A toy rover of up to 100 g runs on six wheels. Four are driven through gear teeth and two roll free, but the child must be able to put any wheel in any place. That makes 600,000 a year.

Distances are outboard from the rover's centre plane.
- Axles 13 mm above the floor and at least 29 mm apart in any pose.
- Fixed stub: 6.4 mm at its root (17.5), tapering 0.7 degrees a side. Two barbs catch at 24.8, with tips at 25.9; tweezers pinch them to take the wheel off.
- Driving gears: module 0.8, with 24 teeth at 15.2 mm, from 18.2 to 21.3, or 13 teeth at 10.8 mm, from 18.4 to 21.3. A 5 mm collar on the 13-tooth gear's axle reaches 22.3. Ratio 24 to 14.
- The wheel must keep the 24-tooth gear, whose raised disc of 15.8 mm reaches 21.6, from sliding outward.
- Tooth force 2.3 N at stall; 56 rpm; up to 1 N on one wheel.
- Outer limit: 42 mm.
- Indoor floors.

Any wheel in any place means one moulding with teeth on every hub, even where nothing drives them. The ratio sets 14 teeth. They run from 18.4 to 22.0 mm and see about 4 MPa at 2.3 N, so ABS will do, and it keeps tread, drum and gear in one piece.

At 22.0 mm the hub steps out to a cone 7.3 mm in radius. It overlaps the neighbouring gear's teeth, and the widening cone starts 0.4 mm outside the gear's disc, so the wheel shuts that gear in.

The bore starts at 6.6 mm and follows the stub's taper. The hub is 6.9 mm long in a space of 7.3. A ring 10 mm wide inside surrounds the barbs and leaves about 1.4 mm beside them for tweezers.

The drum is a shell, 1.2 mm thick at the rim and about 1.45 mm at its inner end, open outward and ending at 36.5 mm. Four pairs of ribs tie it to the hub. Six tread blocks, each 50 degrees long, stand about 0.3 mm proud to make the 26 mm diameter. Hard treads may slip on smooth floors, so grip needs a test.

CAD program (FreeCAD, mm):

```python
"""Wheel."""

import FreeCAD as App
import Part
from FreeCAD import Vector
from math import acos, cos, degrees, pi, radians, sin, tan


def polar(radius, angle):
    return (radius * cos(radians(angle)), radius * sin(radians(angle)))


DRAFT = 0.7
PLAY = 0.2  # running fits, on the diameter
LEAD = 0.3  # lead-in chamfers
HALF_WIDTH = 36.5
WHEEL_R, DRUM_R, DRUM_WALL = 13, 12.6, 1.2
HUB_IN, HUB_TEETH, WHEEL_BACK, HUB_OUT, DRUM_IN = 17.7, 18.4, 22, 24.6, 25.5
TREADS, TREAD_SPAN, TREAD_IN, TREAD_OUT = 6, 50, 26.1, 36.1
RIB_PAIRS, RIB_GAP, RIB_THICK, RIB_OUT = 4, 3.3, 1.4, HALF_WIDTH - 1
HUB_R, CONE_R, CONE_END_R, CUP_FLOOR, CUP_R, CUP_KNEE = 4.5, 7.3, 11, 24.2, 7.6, 27.3
RING_IN_R, RING_OUT_R, RING_OUT = 5, 6.4, 27
STUB_D = 6.4
BACKLASH = 0.18  # of the module, for each pair
COARSE = 0.8
WHEEL_TEETH = 14
PLATE_OUT = 17.5
AXIS = Vector(0, 0, 1)


def outline(points):
    return Part.Face(Part.makePolygon([*points, points[0]]))


def oblong(x0, x1, y0, y1):
    return [(x0, y0), (x1, y0), (x1, y1), (x0, y1)]


def upright(points):
    """The half of an outline with x above 0, and its mirror image."""
    return [*points, *((-x, y) for x, y in reversed(points))]


def outward(solid):
    """The solid, with its faces pointing outward."""
    if solid.Volume < 0:
        solid.reverse()
    return solid


def around(shape, count):
    """Evenly spaced copies about the z axis."""
    return [shape.rotated(Vector(), AXIS, 360 * k / count) for k in range(count)]


def prism(points, start, end, draft):
    """A convex, counterclockwise polygon drawn out from start to end; it narrows on the way."""
    inset = abs(end - start) * tan(radians(draft))
    near = [Vector(x, y, start) for x, y in points]
    far = []
    for k, point in enumerate(near):
        a = (point - near[k - 1]).normalize()
        b = (near[(k + 1) % len(near)] - point).normalize()
        a, b = Vector(-a.y, a.x, 0), Vector(-b.y, b.x, 0)
        far.append(point + (a + b) * (inset / (1 + a.dot(b))) + Vector(0, 0, end - start))
    walls = [outline([near[k - 1], near[k], far[k], far[k - 1]]) for k in range(len(near))]
    return outward(Part.Solid(Part.Shell([outline(near), outline(far), *walls])))


def turned(profile, seam=0):
    """A profile of (radius, height) revolved about the z axis, with its seam at that angle."""
    solid = outline([Vector(r, 0, z) for r, z in profile]).revolve(Vector(), AXIS, 360)
    return outward(solid).rotated(Vector(), AXIS, seam)


def make_gear(module, teeth, start, end, draft):
    """Involute teeth of 20 degrees; one tooth points along x."""
    pressure = radians(20)
    pitch = module * teeth / 2
    base, tip, root = pitch * cos(pressure), pitch + module, pitch - module * 1.25

    def half(radius):
        roll = acos(min(base / radius, 1))
        return (pi / 2 - BACKLASH / 2) / teeth + tan(pressure) - pressure - tan(roll) + roll

    # flat sides up to the base circle, conical flanks from there
    slope, inner, outer = tan(half(root)), HUB_R - 0.1, tip * cos(half(tip))
    tooth = prism([(inner, -inner * slope), (outer, -outer * slope), (outer, outer * slope), (inner, inner * slope)], start, end, draft)
    length = abs(end - start)
    for side in (-1, 1):
        flank = Part.Circle(*(Vector(*polar(r, side * degrees(half(r))), start) for r in (base, (base + tip) / 2, tip)))
        tooth = tooth.common(Part.makeCone(flank.Radius, flank.Radius - length * tan(radians(draft)), length, flank.Center, Vector(0, 0, end - start)))

    # the flats between the teeth
    core_r = root * cos(pi / teeth - half(root)) / cos(pi / teeth)
    core = prism([polar(core_r, 360 * k / teeth) for k in range(teeth)], start, end, draft)
    return core.fuse(around(tooth, teeth)).removeSplitter()


def make_wheel():
    bore, inside = (STUB_D + PLAY) / 2, DRUM_R - DRUM_WALL
    narrow = bore - (HUB_OUT - PLATE_OUT) * tan(radians(DRAFT))
    lean = (HALF_WIDTH - DRUM_IN) * tan(radians(DRAFT))
    # the seam lies beneath a rib and a tread block
    wheel = turned([(0, HUB_IN), (HUB_R - 0.1, HUB_IN), (HUB_R, HUB_TEETH), (HUB_R, WHEEL_BACK), (CONE_R, WHEEL_BACK), (CONE_END_R, DRUM_IN), (DRUM_R + lean, DRUM_IN),
                    (DRUM_R + lean, TREAD_IN), (DRUM_R, HALF_WIDTH), (inside, HALF_WIDTH), (inside - lean, CUP_KNEE), (CUP_R, CUP_FLOOR), (RING_OUT_R + 0.1, CUP_FLOOR),
                    (RING_OUT_R, RING_OUT), (RING_IN_R + 0.1, RING_OUT), (RING_IN_R, HUB_OUT), (0, HUB_OUT)], seam=10)
    wheel = wheel.fuse(make_gear(COARSE, WHEEL_TEETH, WHEEL_BACK, HUB_TEETH, DRAFT))
    wheel = wheel.cut(turned([(0, HUB_IN), (bore + LEAD, HUB_IN), (bore, HUB_IN + LEAD), (narrow, HUB_OUT), (0, HUB_OUT)]))

    # tread blocks, each with a notch at the rim
    taper = (TREAD_OUT - TREAD_IN) * tan(radians(DRAFT))
    tread = turned([(DRUM_R - 0.6, TREAD_IN), (WHEEL_R, TREAD_IN), (WHEEL_R - taper, TREAD_OUT), (DRUM_R - 0.6 + taper, TREAD_OUT)], seam=180)
    tread = tread.common(prism([(0, 0), polar(20, -TREAD_SPAN / 2), polar(20, TREAD_SPAN / 2)], TREAD_IN, TREAD_OUT, DRAFT))
    notch = outline([Vector(10, y, z) for y, z in upright([(1, TREAD_OUT - 2.6), (1.6, TREAD_OUT)])])
    tread = tread.cut(notch.extrude(Vector(WHEEL_R + 1 - 10, 0, 0)))
    parts = around(tread, TREADS)

    # pairs of sloping ribs
    slope = turned([(CUP_R - 0.2, CUP_FLOOR - 0.6), (inside + 0.4, CUP_KNEE - 0.3), (inside + 0.4, RIB_OUT), (inside - 0.6, RIB_OUT), (CUP_R - 0.2, CUP_FLOOR - 0.1)], seam=180)
    for y in (-RIB_GAP / 2, RIB_GAP / 2):
        rib = prism(oblong(RING_OUT_R, DRUM_R, y - RIB_THICK / 2, y + RIB_THICK / 2), CUP_FLOOR - 1, RIB_OUT, DRAFT)
        parts += around(rib.common(slope), RIB_PAIRS)
    return wheel.fuse(parts).removeSplitter()


result = make_wheel()
Part.show(result)
```
